Two of these guide the slim rods that stop a small air cylinder's tool from turning. Each rod is stainless, 4.95 mm in diameter, and slides 50 mm at up to 500 mm/s. The side load is about 5 N.

The bush goes into the end face of an aluminium barrel, in a hole of 9 H6, 6.5 mm deep, whose mouth is chamfered to 10 mm. The wall outside the hole is only 1.5 mm thick. A 5.8 mm hole carries on below for the rod.

The barrel's end cap comes out through a round opening of 35.8 mm diameter, centred 24.04 mm from the bush's axis, and must do so with the bush in place. Above the end face, the tool's carrier comes down to 10 mm.

It gets grease once, at assembly, and has to last on that from −20 to +80 °C. Make 4,000 a year.

Phosphor bronze runs well on stainless steel with little grease. The part is small and round, so it is turned from bar, with shank, groove and bore in one chucking to keep them on one axis.

The shank is 9.02 mm across and 6 mm long. An interference of 0.02 mm is all that a 1.5 mm aluminium wall should be asked to take.

The hole's depth limits the guiding length, so a collar adds 3.3 mm above the end face, for 9.3 mm in all. It also stops the bush at its depth. At 12 mm across it reaches past the chamfered mouth to bear on the face, and still clears the cap's opening by 0.14 mm (24.04 − 6 − 17.9).

The 5 mm bore gives the rod 0.05 mm of play. Inside, a groove of 6 mm diameter and 3 mm length holds the grease, with a plain running land at each side.

The part in FreeCAD (millimetres):

```python
"""Guide bush. The collar's underside is z = 0."""

import FreeCAD as App
import Part
from FreeCAD import Vector

GUIDE_BUSH_PRESS = 0.02
EDGE = 0.3  # chamfer on ends and mouths
GUIDE_DIAMETER = 5
COLLAR_DIAMETER, COLLAR_HEIGHT = 12, 3.3
GUIDE_BUSH_SHANK = 6
GREASE_GROOVE, GREASE_WIDTH, GREASE_SUNK = 6, 3, 0.5  # in a guide bush's bore, below the collar

counterbore = 9  # for ISO 4762 M5


def boss(diameter, z0, z1):
    return Part.makeCylinder(diameter / 2, z1 - z0, Vector(0, 0, z0))


def rims(part, diameter, *heights):
    """The round edges of one diameter at these heights."""
    circles = [e for e in part.Edges if isinstance(e.Curve, Part.Circle)]
    return [e for e in circles if abs(2 * e.Curve.Radius - diameter) < 1e-4 and any(abs(e.Curve.Center.z - z) < 1e-4 for z in heights)]


shank = counterbore + GUIDE_BUSH_PRESS
part = boss(COLLAR_DIAMETER, 0, COLLAR_HEIGHT)
part = part.fuse(boss(shank, -GUIDE_BUSH_SHANK, 0)).removeSplitter()
part = part.cut(boss(GUIDE_DIAMETER, -GUIDE_BUSH_SHANK, COLLAR_HEIGHT))
part = part.cut(boss(GREASE_GROOVE, -GREASE_SUNK - GREASE_WIDTH, -GREASE_SUNK))
part = part.makeChamfer(EDGE, rims(part, shank, -GUIDE_BUSH_SHANK) + rims(part, COLLAR_DIAMETER, COLLAR_HEIGHT))
part = part.makeChamfer(EDGE, rims(part, GUIDE_DIAMETER, -GUIDE_BUSH_SHANK, COLLAR_HEIGHT))

result = part
Part.show(result)
```
